Carries the base motor of a robot inside its pedestal and sets the tension of the motor's belt.

Datum: motor axis; x points away from the driven pulley, which is 80 mm off.

- Motor: 80 mm square, 2.9 kg, hanging below. Pilot 70 mm, 2.5 mm high; four M6 clearance holes on a 90 mm circle, in line with its corners.
- Pedestal: four posts with M6 threads, facing down, at x = -27 and -51, y = ±49.
- Belt pull: about 160 N at peak torque, plus tension.
- The motor must shift at least 1 mm each way along x.
- Motor and plate go in together through an opening at the back, 122 mm wide at this height. The fitter has only that opening from which to pull the belt tight. The post screws are reached from below, with the pedestal's bottom plate off.
- Closed, dry space. 300 a year.

All the interfaces lie in one plane, so a flat plate does the job: S235, 6 mm thick, laser cut and zinc plated. Steel of this thickness gives the motor's M6 screws a full diameter of thread, so no nuts are needed.

The plate is 117 mm wide over the post screws and passes the 122 mm opening. Beside the motor it narrows to 84 mm.

Four slots, 6.6 mm wide, lie along x and let the motor move 1.5 mm each way. Once tightened, the four M6 screws hold the belt's pull by friction.

The fitter can pull only from behind, so a tongue at that end has a 6.6 mm eye. A spring balance hooked into it pulls the belt to a measured tension while the screws are tightened from below with a long key.

The opening for the motor's pilot is 70.4 mm. It needs no closer fit, because the belt sets the motor's place.

CAD program (OpenSCAD, mm):

```openscad
// Waist motor plate.

$fn = 96;

clearance = 6.6;  // M6

// 750 W motor, axis 1
pilot = 70;
circle_d = 90;
screw = 6;

thickness = 6;
outline = [
    [42, -42], [42, -12], [55, -7], [55, 7], [42, 12], [42, 42],
    [0, 42], [-16, 58.5], [-61, 58.5], [-61, -58.5], [-16, -58.5], [0, -42]
];
radius = 4;
slots = [[-27, 49], [-27, -49], [-51, 49], [-51, -49]];
eye = [47, 0];  // a spring balance in the eye sets the belt from behind, and a long key reaches the screws from below
slot_travel = 3;

eps = 0.1;

// Rounds the outer corners, then the inner ones.
module rounded(r) {
    offset(r = -r) offset(delta = r)
        offset(r = r) offset(delta = -r)
            children();
}

module slot(travel, d) {
    hull()
        for (x = [-travel / 2, travel / 2])
            translate([x, 0]) circle(d = d);
}

// A bolt circle; it straddles the axes.
module motor_holes() {
    for (k = [0 : 3])
        rotate([0, 0, 45 + 90 * k])
            translate([circle_d / 2, 0, -eps])
                cylinder(d = screw, h = thickness + 2 * eps);
}

module plate_blank() {
    difference() {
        rounded(radius) polygon(outline);
        circle(r = pilot / 2 + 0.2, $fn = 192);
        for (p = slots)
            translate(p) slot(slot_travel, clearance);
        translate(eye) circle(d = clearance);
    }
}

difference() {
    linear_extrude(height = thickness) plate_blank();
    motor_holes();
}
```
